The hub of a six-arm spray drone has an open well at its centre, with a 51.8 V power board and its connectors at the bottom. This part closes the well and carries the flight electronics above it.

- Datum: the well's centre, on the hub's top face.
- The well is a hexagon, about 125 mm across the sides that face the arms.
- Six columns end level with the top face, 72 mm from the centre and 60° apart, one of them straight ahead. Each has an M3 insert.
- Modules, stuck on with tape: flight controller 46 × 72 mm in the middle, power module 28 × 42 mm on one side, receiver 24 × 30 mm and CAN hub 24 × 22 mm on the other. Together they weigh 154 g.
- Cables rise from the power board both ahead of the flight controller and behind it.
- It comes off whenever an arm is unplugged.
- 3,000 a year.

The plate lies over live connectors, so it should insulate. Phenolic laminate does, and 154 g of modules ask little of it: 2 mm is enough on six screws. A flat outline with holes needs no mould, so it is drilled and routed from sheet.

The outline follows the well, a hexagon with cut corners. It is 136 mm across the sides that face the arms, which covers the 125 mm opening with over 5 mm to spare on each side. The cut corners lie 77 mm from the centre, which leaves 3.3 mm of laminate outside each 3.4 mm screw hole.

Two slots, 36 × 12 mm, let the cables up. They are centred 51 mm ahead of and behind the middle. The flight controller ends at 36 mm and each slot begins at 45 mm, so the cables have 9 mm beside the case. The top stays flat and free for tape.

The part in OpenSCAD (millimetres):

```openscad
// Controller plate.

$fn = 96;

M3_CLEAR = 3.4;
ARMS = 6;
ARM_STEP = 360 / ARMS;
WELL = 62;
COLUMN_R = 72;
PLATE_T = 2;
PLATE_SLOT = [36, 12];
PLATE_SLOT_Y = 51;
ARM_ANGLES = [for (k = [0 : ARMS - 1]) k * ARM_STEP];
BAY_ANGLES = [for (a = ARM_ANGLES) a + ARM_STEP / 2];
eps = 0.01;

function turned(point, angle) = [
    point[0] * cos(angle) - point[1] * sin(angle),
    point[0] * sin(angle) + point[1] * cos(angle)
];

// A hexagon with its sides toward the arms and its corners cut.
function well_corners(side, corner) =
    let (half = (corner - side * cos(ARM_STEP / 2)) / sin(ARM_STEP / 2))
    [for (a = ARM_ANGLES, y = [-half, half]) turned([side, y], a)];

module plate_outline() {
    offset(r = 3) offset(delta = -3)
        polygon(well_corners(WELL + 6, COLUMN_R + 5));
}

module slot(size) {
    hull()
        for (x = [-1, 1])
            translate([x * (size[0] - size[1]) / 2, 0])
                circle(d = size[1]);
}

difference() {
    linear_extrude(PLATE_T) plate_outline();

    translate([0, 0, -eps])
        linear_extrude(PLATE_T + 2 * eps) {
            for (a = BAY_ANGLES)
                rotate(a) translate([COLUMN_R, 0]) circle(d = M3_CLEAR);
            for (y = [PLATE_SLOT_Y, -PLATE_SLOT_Y])
                translate([0, y]) slot(PLATE_SLOT);
        }
}
```
